This is the inner half of a transformer's 231 V phase winding: the first 12 of 24 turns. It carries 455 A, 637 A during peaks, and 7.6 kA for 2 s in a short circuit. Axial fault forces must stay low.

Measure from the coil's centre. The winding lies on an insulating liner, an oval with half circles of radius 90 about two centres 60 in front and behind. On the low-voltage side, behind, the oval is cut flat, 146 from the centre, where a copper lead bar 50 wide lies under the first turn. The coil is 480 high; 20 at each end is for insulation.

Outside comes an 11 mm space, an air duct with its linings. The conductor must cross it without a joint to the outer half, running anticlockwise seen from above. Class F, in air up to 40 °C. Annual quantity: 900.

I wind copper foil as wide as the winding is high, 440 x 0.5. Every turn then fills the full height, so there are no uneven ends to raise axial fault forces. A bar wound as a helix would climb 440 / 13 = 34 mm a turn, as this half's twelve turns would take up thirteen bar heights.

The foil's 220 mm² carry 455 / 220 = 2.1 A/mm², 2.9 during peaks and 35 in the short circuit.

Twelve turns make 6 mm of copper. The pack is 7.5 thick, which leaves 1.5 for the film between turns. It follows the liner, with the flat over the lead bar and corners blended at 10, so that the foil is not creased there.

At the middle of one straight side the foil leaves for the outer pack. With its insulation this crossing is 2 thick. It leans 60° from the straight way across, so it takes 22 mm to pass the 11 mm space and the foil turns gently.

The part in CadQuery (millimetres):

```python
"""Inner LV winding."""

import cadquery as cq

OVAL = 60
LV_R = 90
LV_PACK = 7.5
LV_DUCT = 10
FOIL_H = 440
DUCT_SHEET = 0.5  # on both faces of the duct
LV_FLAT, FLAT_BLEND = 4, 10  # the mandrel's flat under the lead bars
CROSSING_T, CROSSING_ANGLE = 2, 60  # the foil and its insulation, where they cross the duct
DUCT_R = LV_R + LV_PACK + DUCT_SHEET + LV_DUCT / 2
OUTER_PACK_R = DUCT_R + LV_DUCT / 2 + DUCT_SHEET


def oval(r, flat):
    """A solid with a coil's outline, as high as the foil, with a flat at y = flat on the LV side."""
    return (
        cq.Workplane("XY", origin=(0, 0, -FOIL_H / 2))
        .slot2D(2 * OVAL + 2 * r, 2 * r, 90)
        .extrude(FOIL_H)
        .cut(cq.Workplane("XY").box(2 * r, r, FOIL_H).translate((0, flat + r / 2, 0)))
        .edges("|Z and >Y")
        .fillet(FLAT_BLEND)
    )


def pack(r, build=LV_PACK):
    return oval(r + build, OVAL + r + build - LV_FLAT).cut(oval(r, OVAL + r - LV_FLAT))


def foil_crossing():
    """Where the foil crosses the duct."""
    return (
        cq.Workplane("XY")
        .box(3 * LV_DUCT, CROSSING_T, FOIL_H)
        .rotate((0, 0, 0), (0, 0, 1), CROSSING_ANGLE)
        .translate((DUCT_R, 0, 0))
    )


result = pack(LV_R).union(foil_crossing()).cut(pack(OUTER_PACK_R))
```
